Six motor leads, the thickest 1.6 mm, drop from a power receptacle through a drilled hole in an aluminium housing, and we don't want them chafing on its edge. Datum is the housing's flat top face, 45 mm above the motor's axis. The hole is 17 mm and breaks into a 76 mm bore round that axis. Above the face the way widens to 20 mm, up to the receptacle's underside at 3.8 mm. The receptacle's contacts, 2 mm thick on an 11 mm circle with one in the middle, hang down to 1.8 mm above the face and are live at 300 V. Below, a bearing boss comes within 21 mm of the face. Expect vibration and about 100 °C. The leads are crimped on before the receptacle is screwed down, and the bush should need no fixing of its own. 600 a year.

PTFE insulates, stands well over 100 °C and is slippery, so leads that shake against it don't chafe. It is drilled, turned and parted from rod.

The shape is a sleeve with a collar. The 16.7 mm sleeve drops into the hole. The 19.7 mm collar rests on the housing's face and is trapped under the receptacle with 0.5 mm of play, so nothing else holds it.

The sleeve is 9 mm long. The wall is 7 mm thick in the middle of the hole, but the round bore makes it 45 - √(38² - 8.5²) = 7.96 mm at the sides, so 8 mm would just cover the metal all round, but only while the collar lies on the face. When the bush shakes up by its 0.5 mm of play, an 8 mm sleeve would end at 7.5 mm and bare 0.46 mm of the hole's edge at the sides, where the leads could chafe. The 9 mm sleeve then ends at 8.5 mm, still 0.54 mm past the edge, and with the collar down it leaves 12 mm to the bearing boss. The lower mouth has an 0.8 mm radius where the leads bend away.

The collar rises 3.3 mm and stands between the contacts' tails and the metal. The 14 mm bore clears the contacts, 13 mm over all, by half a millimetre.

The model, in build123d:

```python
"""Lead bush."""

from build123d import *

BREAK = ("chamfer", 0.3)
SOCKET_BORE = 20
POWER_HOLE_D = 17
BUSH_BORE, BUSH_L, BUSH_COLLAR, BUSH_PLAY = 14, 9, 3.3, 0.3  # lines the power leads' way, even when shaken up against the receptacle, and shrouds the contacts' tails
BUSH_OUTSIDE = [(POWER_HOLE_D - BUSH_PLAY, -BUSH_L, BREAK), (POWER_HOLE_D - BUSH_PLAY, 0), (SOCKET_BORE - BUSH_PLAY, 0), (SOCKET_BORE - BUSH_PLAY, BUSH_COLLAR)]
BUSH_INSIDE = [(BUSH_BORE, BUSH_COLLAR), (BUSH_BORE, -BUSH_L, ("fillet", 0.8))]


def half_section(profile):
    """The half section of a turned piece, with its edges broken."""
    with BuildSketch(Plane.XZ) as section:
        Polygon(*[(d / 2, z) for d, z, *_ in profile], align=None)
        for d, z, (kind, size) in (corner for corner in profile if len(corner) == 3):
            vertex = section.vertices().sort_by_distance((d / 2, z, 0))[0]
            (chamfer if kind == "chamfer" else fillet)(vertex, size)
    return section.sketch


with BuildPart() as bush:
    revolve(half_section(BUSH_OUTSIDE + BUSH_INSIDE))

result = bush.part
```
